- Job: holds 50 litres of spray on a drone. 400 a year.
- Datum: middle of the frame, at the rails' mid-height; y forward.
- Frame opening, below z = 30 mm: x = ±215, y = −170 to 333 mm. Above z = 75 mm the tank may spread to x = ±250 mm.
- Blade tips sweep a 711 mm radius about x = ±800, y = 806 mm, at z = 120 to 150 mm.
- Supports: four brackets with tops at z = 77 mm. M6 screws at x = ±205; y = −90, −20, 180 and 250 mm.
- Pumps: plate 186 mm wide, from y = 42 to 276 mm, hung from M6 screws at x = ±84; y = 52 and 172 mm, z = −136 mm. Pumps reach z = −243 mm.
- Filler ring: 212 mm hole at x = 88, y = 60 mm; 236 mm flat at z = 208 mm.
- Outlet: 28 mm hole at y = −25 mm. Level switch: 12 mm hole at y = −85 mm. Both lie on the centreline, in the floor.
- Must drain fully. Landings at 3 g, agricultural chemicals, sunlight.

A closed shape this size, at 400 a year, suits rotational moulding: the mould is cheap and there is no core to draw. HDPE stands the chemicals and can be welded for the filler ring and outlets. It must be a UV-stabilised grade, as sunlight makes plain HDPE brittle. The wall is 3 mm.

The tank is a wide head on a narrower body. The head, 476 mm across, rests its shoulder on the brackets. The body is 380 mm wide at the top and 330 at the floor, so it lowers easily between the rails. Together they hold about 60 litres, which leaves air above the rated 50. The head's 50 mm corners keep it 52 mm from the blade tips.

A bay 204 mm wide under the front houses the pumps. The outlet stands in a sump 8 mm deep. A level floor, bay roof and shoulder, about 0.1 m² in all, would keep back 0.1 litre for each millimetre of liquid left on them. All three therefore fall by 3°: the floor to the sump, the shoulder inward, and the bay's roof to its sides and rear. If the roof fell to the rear alone, the pads for its front inserts would have to stand 7 mm proud. Each insert has a level pad, and so has the level switch's hole, where a boss is welded on; that pad runs on into the sump, so that no puddle is shut in.

Screws would pull out of a thin soft wall. Each therefore gets a blind pocket, with the wall closed over it, for a metal insert whose 1 mm head takes the clamping. The mouth and outlets are cut after moulding.

The part in build123d (millimetres):

```python
"""Tank."""

import math
from collections import namedtuple
from build123d import *

SIDES = [(1, 1), (-1, 1), (-1, -1), (1, -1)]    # front right, front left, rear left, rear right
RAIL_H = 60
CELL_YS = (275, -115)
CELL_H = 44
CELL_REACH = 60
TANK_BOLT_YS = (CELL_YS[0] - CELL_REACH, CELL_YS[1] + CELL_REACH)
SADDLE_T = 3
SADDLE_X = 205
SADDLE_Y = 35
TANK_WALL, TANK_HALF, TANK_FRONT, TANK_BACK, TANK_BEVEL = 3, 238, 320, -158, 20
INSERT_D = 10
INSERT_L = 13
INSERT_HEAD = (18, 1)
SADDLE_TOP = RAIL_H / 2 + CELL_H + SADDLE_T
TANK_SEAT, TANK_CROWN, TANK_CROWN_R, TANK_BOTTOM, TANK_SIDE = SADDLE_TOP + INSERT_HEAD[1], 200, 1300, -255, 190
TANK_ROWS = [(TANK_SEAT + 20, TANK_SIDE, -135, 285, 60), (-40, 184, -135, 285, 60), (-140, 180, -134, 215, 60), (TANK_BOTTOM, 165, -125, 120, 50)]
BAY_HALF, BAY_BACK, BAY_TOP = 102, 30, -135
NECK_X = 88
NECK_Y = 60
NECK_Z = 208
MOUTH_D = 212
LID_D = 248
OUTLET_Y, OUTLET_D, FLOAT_Y, FLOAT_D = -25, 28, -85, 12
SUMP_R = 42
SUMP_H = 8
FALL = math.tan(math.radians(3))        # of the floor, the bay's roof and the shoulder, so that the tank drains
PAD_D, FLOAT_PAD = 22, 32               # level pads for the inserts' heads and for the level switch's boss
PUMP_PLATE_SCREWS = [(x, y) for x in (-84, 84) for y in (52, 172)]
UP = (0, 0, 1)
DOWN = (0, 0, -1)
FORE = (0, 1, 0)
PITCH = {3: 0.5, 4: 0.7, 5: 0.8, 6: 1, 8: 1.25}


def outline(points, plane=Plane.XY):
    """A closed sketch; a third number rounds that corner."""
    if sum(a[0] * b[1] - a[1] * b[0] for a, b in zip(points, [*points[1:], points[0]])) < 0:
        points = points[::-1]
    corners, edges = [], []
    for before, point, after in zip([points[-1], *points], points, [*points[1:], points[0]]):
        at, radius = Vector(point[:2]), point[2] if len(point) > 2 else 0
        u, v = (Vector(before[:2]) - at).normalized(), (Vector(after[:2]) - at).normalized()
        half = math.radians(u.get_angle(v)) / 2
        reach = radius / math.tan(half)
        corners.append((at + u * reach, at + v * reach))
        if radius:
            edges.append(Edge.make_three_point_arc(at + u * reach, at + (u + v).normalized() * (radius / math.sin(half) - radius), at + v * reach))
    edges += [Edge.make_line(a[1], b[0]) for a, b in zip(corners, [*corners[1:], corners[0]]) if (a[1] - b[0]).length > 1e-6]
    face = Face(Wire(edges))
    return plane * (face if face.normal_at().Z > 0 else -face)


def oblong(x0, x1, y0, y1, radius=0, plane=Plane.XY):
    return outline([(x0, y0, radius), (x1, y0, radius), (x1, y1, radius), (x0, y1, radius)], plane)


def both_sides(half):
    """The points of a right half, and their mirror images."""
    return [*half, *[(-p[0], *p[1:]) for p in half[::-1]]]


def level(z):
    return Plane.XY.offset(z)


def turned(profile):
    """A sketch of radius and height, to revolve about Z."""
    return outline(profile, Plane.XZ)


def rod(at, along, d, length):
    return Solid.make_cylinder(d / 2, length, Plane(at, z_dir=along))


def cone(at, along, d0, d1, length):
    return Solid.make_cone(d0 / 2, d1 / 2, length, Plane(at, z_dir=along))


Bore = namedtuple("Bore", "at along d depth kind through", defaults=("drill", True))


def pilot_d(hole):
    """The drill that goes before a tap or a reamer."""
    return hole.d - PITCH[hole.d] if hole.kind == "tap" else round(hole.d - 0.25, 1) if hole.kind == "ream" else hole.d


def pilot_depth(hole):
    """How deep that drill goes at its full diameter."""
    return hole.depth + (3 * PITCH[hole.d] if hole.kind == "tap" else 2)


def drill(holes):
    """Cuts holes in the part that is being built."""
    add([rod(h.at, h.along, h.d, h.depth) for h in holes], mode=Mode.SUBTRACT)
    pilots = [rod(h.at, h.along, pilot_d(h), pilot_depth(h)) for h in holes if h.kind in ("tap", "ream") and not h.through]
    if pilots:
        add(pilots, mode=Mode.SUBTRACT)


SUMP_Z = TANK_BOTTOM - SUMP_H
TANK_HOLES = [Bore((0, OUTLET_Y, SUMP_Z), UP, OUTLET_D, TANK_WALL + 1), Bore((0, FLOAT_Y, TANK_BOTTOM), UP, FLOAT_D, TANK_WALL + 1)]
MOUTH = Bore((NECK_X, NECK_Y, NECK_Z), DOWN, MOUTH_D, TANK_WALL + 1)
SADDLE_SCREWS = [(sx * SADDLE_X, TANK_BOLT_YS[sy < 0] + y) for sx, sy in SIDES for y in (-SADDLE_Y, SADDLE_Y)]
INSERTS = [*[(x, y, TANK_SEAT) for x, y in SADDLE_SCREWS], *[(x, y, BAY_TOP) for x, y in PUMP_PLATE_SCREWS]]


def tank_skin(wall):
    """The tank's outside, or with wall its room, before the neck is cut open."""
    rows = [*TANK_ROWS[:-1], [low + (high - low) * wall / (TANK_ROWS[-2][0] - TANK_BOTTOM) for high, low in zip(*TANK_ROWS[-2:])]]
    half, front, back = TANK_HALF - wall, TANK_FRONT - wall, TANK_BACK + wall
    with BuildPart() as head:
        extrude(outline([*both_sides([(half, back, 50 - wall), (half, front, 50 - wall), (92 + wall * 0.2, front, 60 - wall),
                                      (52 + wall * 0.2, front - 18, 60 + wall)]), (0, back + 10, 400 + wall)], level(TANK_SEAT + wall)), 200)
        add(rod((0, -400, TANK_CROWN - TANK_CROWN_R), FORE, 2 * (TANK_CROWN_R - wall), 800), mode=Mode.INTERSECT)
        chamfer(head.edges().filter_by(lambda e: e.bounding_box().min.Z > TANK_SEAT + 50), TANK_BEVEL - 0.6 * wall)
        fillet(head.edges().filter_by(lambda e: e.center().Z > TANK_SEAT + 50 and abs(e.tangent_at(0.5).Z) < 0.3), 12 - wall)
        fillet(head.edges().group_by(Axis.Z)[0], 8 - wall)
        with Locations((NECK_X, NECK_Y, 0)):
            add(Solid.revolve(turned([(0, 150), (LID_D / 2 + 8 - wall, 150), (LID_D / 2 - wall, NECK_Z - wall, 4 - wall), (0, NECK_Z - wall)]), 360, Axis.Z))
        fillet(head.edges(Select.NEW), 4 + wall)
    with BuildPart() as bay:        # for the pumps
        extrude(oblong(-BAY_HALF - wall, BAY_HALF + wall, BAY_BACK - wall, 400, 16 + wall, level(BAY_TOP + wall)), -200, taper=-2)
        fillet(bay.edges().group_by(Axis.Z)[-1], 8 + wall)
    with BuildPart() as falls:      # what the level surfaces lose; each fall starts just clear of the rounded edge that it drains over
        (_, side, y0, y1, corner), floor, rise = TANK_ROWS[0], TANK_BOTTOM + wall, 10
        run, start, pad = rise / FALL, SUMP_R + 1, FLOAT_PAD / 2 - wall
        extrude(oblong(-400, 400, -400, 500, 0, level(TANK_SEAT + wall)), rise)
        loft([oblong(-side - out, side + out, y0 - out, y1 + out, corner + out, level(TANK_SEAT + wall + (out - 4.5) * FALL)) for out in (4.5, 4.5 + run)],
             ruled=True, mode=Mode.SUBTRACT)
        loft([oblong(inset - BAY_HALF, BAY_HALF - inset, BAY_BACK + inset, 400, radius, level(BAY_TOP + wall + (inset - 9) * FALL))
              for inset, radius in ((9, 7), (BAY_HALF - 1, 0.5))], ruled=True)
        add(Solid.revolve(turned([(start, floor), (start + run, floor + rise), (start + run, floor)]), 360, Axis.Z).moved(Location((0, OUTLET_Y, 0))))
        extrude(oblong(-pad, pad, FLOAT_Y - pad, OUTLET_Y, 8, level(floor)), rise, mode=Mode.SUBTRACT)      # this pad runs on into the sump
        add([rod((x, y, z + wall), UP, PAD_D - 2 * wall, rise) for x, y, z in INSERTS], mode=Mode.SUBTRACT)
    with BuildPart() as body:
        loft([oblong(wall - w, w - wall, y0 + wall, y1 - wall * (1.25 if z < -50 else 1), r - wall, level(z)) for z, w, y0, y1, r in rows], ruled=True)
        fillet(body.edges().group_by(Axis.Z)[0], 22 - wall)
        add(bay.part, mode=Mode.SUBTRACT)
        fillet(body.edges(Select.NEW), 7 - wall)
        add(head.part)
        fillet(body.edges(Select.NEW), 4 + wall)
        add(falls.solids(), mode=Mode.SUBTRACT)
        add(cone((0, OUTLET_Y, TANK_BOTTOM + wall), DOWN, 2 * SUMP_R - 0.6 * wall, 2 * SUMP_R - 3 * SUMP_H - 0.6 * wall, SUMP_H))
        r, top = INSERT_D / 2 + wall, INSERT_L + 0.9 * wall
        boss = Solid.revolve(turned([(0, 0), (r + wall / 10, 0), (r - wall / 20, top, wall), (0, top)]), 360, Axis.Z)
        add([boss.moved(Location(at)) for at in INSERTS], mode=Mode.SUBTRACT)       # the wall closes over each insert's pocket
    return body.part


with BuildPart() as tank:
    add(tank_skin(0))
    add(tank_skin(TANK_WALL), mode=Mode.SUBTRACT)
    drill([*TANK_HOLES, MOUTH])

result = tank.part
```
